A robot wrist is tilted by a ball nut that pushes a rod end through this part, with 600 N at peak in either direction. From the nut's shoulder, an M10 x 1 thread reaches 6 mm forward, the 6 mm screw sticks out up to 48.3 mm, and the rod end's ball is centred at 64 mm; the ball is 6 mm wide, its head 14 mm across, and a 4 x 12 mm pin holds it. On the way the part slides through a fixed lined bush of 12 mm bore, whose front face is up to 50 mm behind the ball, and a guide yoke with an 11.96 mm bore is pressed on at the nut. The link beyond the ball leans by up to 17 degrees. Twenty a year, indoors.

The leaning link turns 600 N of push into 183 N of side load, which bends the part where it leaves the bush. I make it a 12 mm round tube to suit bush and yoke, with a 7 mm bore. Then 183 N x 50 mm gives about 61 MPa there, and under 120 at the thread, easy for 7075.

The bore is 50 mm deep, so the screw's tip stays 1.7 mm clear. At the rear the M10 thread is cut 7.5 mm deep for the nut's 6 mm, and the end face seats on the nut's shoulder.

The front is slotted into a fork, 6.1 mm wide for the 6 mm ball. The slot starts 7.5 mm behind the ball's centre, which clears the 7 mm radius of the head by 0.5 mm. The pin is pressed through both cheeks in a 3.98 mm hole.

It is turned from bar, then slotted and cross-drilled, and black anodised.

The model, in build123d:

```python
"""Push tube. Screwed on a ball nut, whose shoulder is at z = 0; its fork holds a rod end."""

import math
from build123d import *

SPREAD_PIN = 4
TIGHT = 0.02
LEAD_IN = 0.3
END_PLAY = 0.05
NARROW_END = (6, 22)
NUT_THREAD = 10
NUT_NOSE = 6
TUBE_BUSH, TUBE_L, TUBE_BORE, CLEVIS = (12, 14, 6), 64, (7, 50), (7.5, 4.5)  # nut to ball; the slot's root behind the ball, the tip before it
LOW = (Align.CENTER, Align.CENTER, Align.MIN)
Y = Vector(0, 1, 0)
Z = Vector(0, 0, 1)
CUT = Mode.SUBTRACT


def polar(r, degrees, centre=(0, 0)):
    return centre[0] + r * math.cos(math.radians(degrees)), centre[1] + r * math.sin(math.radians(degrees))


def bearing_of(a, b):
    return math.degrees(math.atan2(b[1] - a[1], b[0] - a[0]))


def outline(corners, plane=Plane.XY):
    """The sketch that a belt round the corners encloses."""
    circles = [(*c, 0)[:3] for c in corners]
    normals = [bearing_of(a, b) - math.degrees(math.acos((a[2] - b[2]) / math.dist(a[:2], b[:2]))) for a, b in zip(circles, circles[1:] + circles[:1])]
    with BuildSketch(plane) as sketch:
        with BuildLine():
            for k, (u, v, r) in enumerate(circles):
                before, after, following = normals[k - 1], normals[k], circles[(k + 1) % len(circles)]
                sweep = (after - before) % 360 if r > 0 else -((before - after) % 360)
                if r:
                    ThreePointArc(*(polar(r, before + sweep * part, (u, v)) for part in (0, 0.5, 1)))
                Line(polar(r, after, (u, v)), polar(following[2], after, following))
        make_face()
    return sketch.sketch


def plan(corners, z0, z1, mode=Mode.ADD):
    """An outline in x and y, extruded from z0 to z1."""
    extrude(outline(corners, Plane.XY.offset(z0)), amount=z1 - z0, dir=Z, mode=mode)


def box(u0, u1, v0, v1, r=0):
    return [(u0 + r, v0 + r, r), (u1 - r, v0 + r, r), (u1 - r, v1 - r, r), (u0 + r, v1 - r, r)]


def rods(d, spots, along, length, mode=Mode.ADD):
    with Locations(*(Plane(spot, z_dir=along).location for spot in spots)):
        Cylinder(d / 2, length, align=LOW, mode=mode)


def holes(d, spots, along, depth, mouth=0):
    """Holes from the spots; mouth is the width of a 90 degree chamfer or countersink."""
    rods(d, spots, along, depth, CUT)
    if mouth:
        with Locations(*(Plane(spot, z_dir=along).location for spot in spots)):
            Cone(d / 2 + mouth, d / 2, mouth, align=LOW, mode=CUT)


def lathe(corners, mode=Mode.ADD):
    """An outline in r and z, revolved about z."""
    revolve(outline(corners, Plane.XZ), Axis.Z, mode=mode)


r, (root, tip), gap = TUBE_BUSH[0] / 2, CLEVIS, NARROW_END[0] / 2 + END_PLAY
with BuildPart() as tube:
    lathe([(0, 0), (r - LEAD_IN, 0), (r, LEAD_IN), (r, TUBE_L + tip - 0.5), (r - 0.5, TUBE_L + tip), (0, TUBE_L + tip)])
    holes(NUT_THREAD, [(0, 0, 0)], Z, NUT_NOSE + 1.5)
    holes(NUT_THREAD - 1, [(0, 0, 0)], Z, NUT_NOSE + 4.5)
    holes(TUBE_BORE[0], [(0, 0, 0)], Z, TUBE_BORE[1])
    plan(box(-r, r, -gap, gap), TUBE_L - root, TUBE_L + tip, CUT)
    holes(SPREAD_PIN - TIGHT, [(0, r, TUBE_L)], -Y, 2 * r)

result = tube.part
```
